This part is the floor, nose and tail of a 90 kg pipe crawler's sealed hull. Datum: hull middle; x right, y aft, z up from the ground.

- Flat side walls close it at x = ±215.
- Hatch seal: flat seat at z = 260, open between y = ±486. M6 screws at y = ±500, x = ±52.5 and ±157.5, except that the rear left one is at x = -147.5.
- Tail fittings on an upright face at y = 525, z = 212. Holes: 10.6 at x = 0, 22.3 at ±140, 16.2 at 70, 12.2 at -70.
- A recovery line pulls 900 N on the fitting at x = 0, through a spreader plate.
- Batteries, motors and electronics, about 20 kg, are fixed to the floor from above.
- Ground clearance at least 60 mm, more towards the ends, to ride over rubble.
- Water 50 mm deep; mud; hands touch the outside.
- 20 a year.

Water and rubble both attack the belly, so I want no seam or hole in it. One strip of 3 mm 5052 aluminium, 430 mm wide, runs from the front hatch seat down the nose, along the floor and up the tail. The alloy bends and welds well. Laser cutting and six bends need no tooling.

The floor lies 75 mm above the ground. At each end it rises at 45 degrees to z = 167, then stands upright to the deck. The upright tail gives the fittings their flat face. With the same section across the whole width, only two seams remain, along the flat side walls.

At the top the sheet turns inwards by 39 mm to make the seal's seat. Its 9 mm holes take sealed M6 rivet nuts. Equipment is held by studs and a motor bed welded to the floor, so the floor stays whole. The outer side edges are chamfered 0.4 mm for the hands.

CAD program (CadQuery, mm):

```python
"""Tub pan."""

import cadquery as cq

BREAK = 0.4  # chamfer of the cut edges that a hand meets
DECK, CREASE, BELLY = 260, 167, 75  # heights above the tread
TUB_HALF, NOSE = 215, 525  # the tail repeats the nose
RAKE_END = NOSE - (CREASE - BELLY)  # the rake is 45 degrees
SHEET, BEND = 3, 4
OPENING_Y = 486
SCREW_Y = 500
END_PITCH = 105
END_SCREWS = [(k - 1.5) * END_PITCH for k in range(4)]
HATCH_KEY = 10  # the rear left screw stands so far out of step, so that the hatch goes on one way only
END_HOLES = [(x, -SCREW_Y) for x in END_SCREWS] + [(x + HATCH_KEY * (x == END_SCREWS[0]), SCREW_Y) for x in END_SCREWS]
RIVET_HOLE = 9
SEALED_HOLE = {8: 8.6, 10: 10.6, 22: 22.2}  # close holes, so that a bolt's seal is carried all round
PANEL_Z, EYE_X, STOP_X, ISOLATOR_X, CHARGE_X, VENT_X = 212, 0, 140, -140, 70, -70  # fittings of the tail
PANEL_HOLES = {EYE_X: SEALED_HOLE[10], STOP_X: 22.3, ISOLATOR_X: 22.3, CHARGE_X: 16.2, VENT_X: 12.2}


def pan_rim(pan):
    """The outer edges of both sides of the pan; the inner ones lie in the weld."""
    return [edge for face in pan.faces("|X").vals() for edge in face.outerWire().Edges()]


dressed = True

half = [(NOSE, DECK), (NOSE, CREASE), (RAKE_END, BELLY)]
pan = (
    cq.Workplane("YZ", origin=(-TUB_HALF, 0, 0))
    .polyline([(-y, z) for y, z in half] + half[::-1])
    .close()
    .extrude(2 * TUB_HALF)
    .edges("|X")
    .fillet(BEND + SHEET)
    .faces("|X")
    .shell(-SHEET)
)
if dressed:
    pan = pan.newObject(pan_rim(pan)).chamfer(BREAK)

# the opening under the hatch, and the hatch's screws
deck = cq.Workplane("XY", origin=(0, 0, DECK))
pan = pan.cut(deck.rect(2 * TUB_HALF, 2 * OPENING_Y).extrude(-SHEET))
pan = pan.cut(deck.pushPoints(END_HOLES).circle(RIVET_HOLE / 2).extrude(-SHEET))

for x, hole in PANEL_HOLES.items():
    pan = pan.cut(cq.Workplane("XZ", origin=(x, NOSE, PANEL_Z)).circle(hole / 2).extrude(SHEET))

result = pan
```
